A small camera has to be held in the nose of a toy quadcopter, framed neatly and with a level horizon. Design the piece between camera and nose; 200,000 a year.

Datum: the camera's axis, with z = 0 at the visible front and minus going inward, mm. The camera is a 6.2 barrel from −0.3 to −1, then 7.6 round to −6.1, then a 7.6 square back 1.3 thick. It goes in from behind.

The nose has a round hole of 9.85. The inside of its wall can serve as a stop about 0.75 behind the front. Inside, on both sides, flat saddles lie 0.58 below the axis, from x 5.15 to 6.25. The piece is fitted from inside and glued, and the camera is glued into it. Nothing but handling loads it.

A sleeve 9.8 mm across fills the nose's hole, and its 7.65 mm bore takes the camera. At the front a lip closes down to 6.4 mm. It frames the lens and stops the camera's shoulder at −1.

A round piece in a round hole could turn, and the picture would tilt. Two things prevent that. Two ears, 1.1 mm thick, lie on the saddles and set the sleeve level; they also stop against the nose's wall. Two cheeks behind the sleeve, 7.65 mm apart, hold the camera's square back and set the camera level in the sleeve.

I mould it in ABS. The walls are about 1 mm, and ears and cheeks all point along the axis, so a two-part mould is enough. The bore opens to 7.85 mm at the back, where the cheeks start 7.65 mm apart; if they were flat right across, each would have a square ledge of 0.1 mm that catches the core. So the bore's mouth runs on through the cheeks as a shallow hollow, which widens by 3° a side, and the core draws free. The flats beside the hollows hold the camera's back, which can tilt between them by about 0.8°. Flat cheeks 7.69 mm apart, with the bore's mouth narrowed to match, would free the core too, but let the camera tilt by about 1.4°.

CAD program (OpenSCAD, mm):

```openscad
// Camera bezel.

$fn = 96;

PIN_DRAFT = 0.6;
GRIP = 2.8; // length of a seat that goes without draft
BEZEL_D = 9.8;
BEZEL_L = 6;
CAMERA_D = 7.6;
CAMERA_BARREL_D = 6.2;
// the bezel's ears and the camera's square back
EAR_X = 6.2;
EAR_T = 1.1;
EAR_FRONT = -0.75;
SENSOR_T = 1.4;
GLUE_GAP = 0.05;

r = BEZEL_D / 2;
bore = (CAMERA_D + GLUE_GAP) / 2;
eps = 0.01;

function lean(height, draft) = height * tan(draft);

// A block from x0 to x1, centred on y, narrowing upward by the draft.
module slab(x0, x1, width, height, draft) {
    length = x1 - x0;
    by = 2 * lean(height, draft);
    translate([(x0 + x1) / 2, 0, 0])
        linear_extrude(height = height, scale = [1 - by / length, 1 - by / width])
            square([length, width], center = true);
}

module pair() {
    for (side = [0, 1])
        mirror([side, 0, 0])
            children();
}

module nose() {
    rotate_extrude()
        polygon([
            [0, -BEZEL_L],
            [r, -BEZEL_L],
            [r - lean(BEZEL_L, PIN_DRAFT), -0.35],
            [r - 0.4, 0],
            [0, 0]
        ]);
}

// the bore's mouth runs on through the cheeks, so that the core draws out between them
module core() {
    rotate_extrude()
        polygon([
            [0, -BEZEL_L - SENSOR_T - eps],
            [bore + 0.1 + lean(SENSOR_T + eps, 3), -BEZEL_L - SENSOR_T - eps],
            [bore + 0.1, -BEZEL_L],
            [bore, -1 - GRIP],
            [bore, -1],
            [CAMERA_BARREL_D / 2 + 0.1, -1],
            [CAMERA_BARREL_D / 2 + 0.1, -0.3],
            [CAMERA_BARREL_D / 2 + 0.4 + eps, eps],
            [0, eps]
        ]);
}

difference() {
    union() {
        nose();
        // two ears stop on the nose's wall and lie on its saddles; two cheeks take the camera's square back
        pair()
            translate([0, 0, -BEZEL_L]) {
                slab(r - 0.5, EAR_X, EAR_T, BEZEL_L + EAR_FRONT, PIN_DRAFT);
                mirror([0, 0, 1])
                    slab(bore, bore + 1, 4, SENSOR_T, 2);
            }
    }
    core();
}
```
